Fingers and loose wires must be kept out of the charging gears on the front of a circuit breaker's mechanism plate, which faces a cabinet wall 51 mm away. Seen from the front and measured from the large gear's axis, that gear is 164 mm across and carries a driving pawl whose heel sweeps out to 86.5 mm from the axis, a 60 mm pinion sits 108 mm to the left, a fixed stud with an 18 mm head stands 16 mm right and 88 up, and a crank's 50 mm hub, 87 right and 66 up, needs a way out to the right; the tallest part, a bolt on the gear's axis, rises 42 mm from the plate. Three posts, 45 mm high with M4 threads, stand at 72 right and 72 down, and at 90 left, 42 up and 42 down; the need is 600 a year, without press tools.

A shallow tray over the whole gear train does this with one sheet. It is laser-cut from 1.52 mm S235, folded on a brake with the short walls first, and painted yellow as a warning.

Its floor rests on the posts, 45 mm from the plate. That clears the 42 mm bolt by 3 mm and leaves 4.5 mm to the cabinet wall. The walls stop 1 mm short of the plate, so they can't hold the floor off its posts.

Seven straight walls follow the gears, since a brake can't fold a curve. At the nearest they pass the tips of the pinion by about 3.5 mm and those of the gear by 6.5 mm. The right and bottom walls stand 90 mm from the axis for the pawl's heel, which passes them by 2 mm; at 87 mm their inner faces would be 85.5 mm out, and the heel would run 1 mm into them. The upper left corner stays at 87 mm, where it clears a screw's head on the plate by 3 mm. The heel also meets the crank's hub, which comes within 84.2 mm of the axis, and scrapes the cap of the crank's bearing, which is as wide and stands 15 mm off the plate, where the heel's back is at 14.9 mm. No guard can cure that, so the designer of crank and cap is asked to cut both back from 25 to 21 mm radius on the side towards the gear, the cap over its outer 2 mm only; the heel then passes the hub by 1.7 mm. The top wall stands further out, 101 mm from the axis, to clear the stud's head. At the upper right the walls end and leave the crank free, and its hub fills most of that opening. Between the hub and the end of the top wall 13 mm would stay open, and a 12 mm finger would get in. So the plate's designer is asked for a fourth post of the same kind there, 71 mm right and 93 up; it needs no screw, and leaves about 2 mm to the hub and 3 mm to the wall.

Each wall is 1 mm short at both ends, so neighbouring folds don't collide and the corners need no welding.

The part in FreeCAD (millimetres):

```python
"""Gear guard. A tray over gear, pinion and driving pawl; it lies on its floor, and so is seen from the rear."""

import math
import FreeCAD as App
import Part
from FreeCAD import Vector

GAUGE_16 = 1.52
CLEAR = {4: 4.5, 5: 5.5, 6: 6.6, 8: 9, 10: 11, 12: 13.5, 16: 17.5}  # clearance holes
GUARD_R, GUARD_TOP, GUARD_NOSE, GUARD_NOSE_W, GUARD_KNEE, GUARD_SET, GUARD_GAP = 90, 101, 143, 60, 40, 45, 1  # the first clears the pawl's heel
GUARD_SHOULDER = 87  # the upper left corner, seen from the front, passes a screw's head on the plate
GUARD_MOUTH = Vector(69, 40, 0)  # where the walls end, seen from the front, to leave the crank free
GUARD_POSTS = [Vector(72, -72, 0), Vector(-90, 42, 0), Vector(-90, -42, 0)]  # from the large gear's axis, seen from the front


def arc(centre, radius, start, end):
    """The points (x, y) at the start, middle and end of an arc, from its angles in degrees."""
    angles = [math.radians(a) for a in (start, (start + end) / 2, end)]
    return [(centre[0] + radius * math.cos(a), centre[1] + radius * math.sin(a)) for a in angles]


def outline(parts, origin, x_dir, y_dir):
    """A face on the plane of x_dir and y_dir, bounded by lines (2 points) and arcs (3 points)."""
    edges = []
    for part in parts:
        points = [origin + x_dir * x + y_dir * y for x, y in part]
        curve = Part.Arc(*points) if len(points) == 3 else Part.LineSegment(*points)
        edges.append(curve.toShape())
    return Part.Face(Part.Wire(edges))


t, w = GAUGE_16, GUARD_NOSE_W / 2
r, shoulder, top, nose = GUARD_R - 2 * t, GUARD_SHOULDER - 2 * t, GUARD_TOP - 2 * t, GUARD_NOSE - 2 * t
corners = [Vector(x, y, 0) for x, y in ((-r, GUARD_MOUTH.y), (-r, -r), (GUARD_KNEE, -r), (nose, -w), (nose, w), (GUARD_KNEE, shoulder), (0, top), (-GUARD_MOUTH.x, top))]

height = GUARD_SET + t - GUARD_GAP
wall = [
    [(-t, 0), (0, 0)],
    arc((0, 2 * t), 2 * t, -90, 0),
    [(2 * t, 2 * t), (2 * t, height)],
    [(2 * t, height), (t, height)],
    [(t, height), (t, 2 * t)],
    arc((0, 2 * t), t, 0, -90),
    [(0, t), (-t, t)],
    [(-t, t), (-t, 0)],
]

points = [(p.x, p.y) for p in corners] + [(-r + 5, top)]
floor = [[a, b] for a, b in zip(points, points[1:])]
floor += [arc((-r + 5, top - 5), 5, 90, 180), [(-r, top - 5), points[0]]]
guard = outline(floor, Vector(0, 0, 0), Vector(1, 0, 0), Vector(0, 1, 0)).extrude(Vector(0, 0, t))

walls = []
for a, b in zip(corners, corners[1:]):
    length = (b - a).Length
    way = (b - a) * (1 / length)
    profile = outline(wall, b - way * GUARD_GAP, Vector(way.y, -way.x, 0), Vector(0, 0, 1))
    walls.append(profile.extrude(way * (2 * GUARD_GAP - length)))
guard = guard.multiFuse(walls).removeSplitter()

for p in GUARD_POSTS:
    guard = guard.cut(Part.makeCylinder(CLEAR[4] / 2, 3 * t, Vector(-p.x, p.y, -t)))

result = guard
Part.show(result)
```
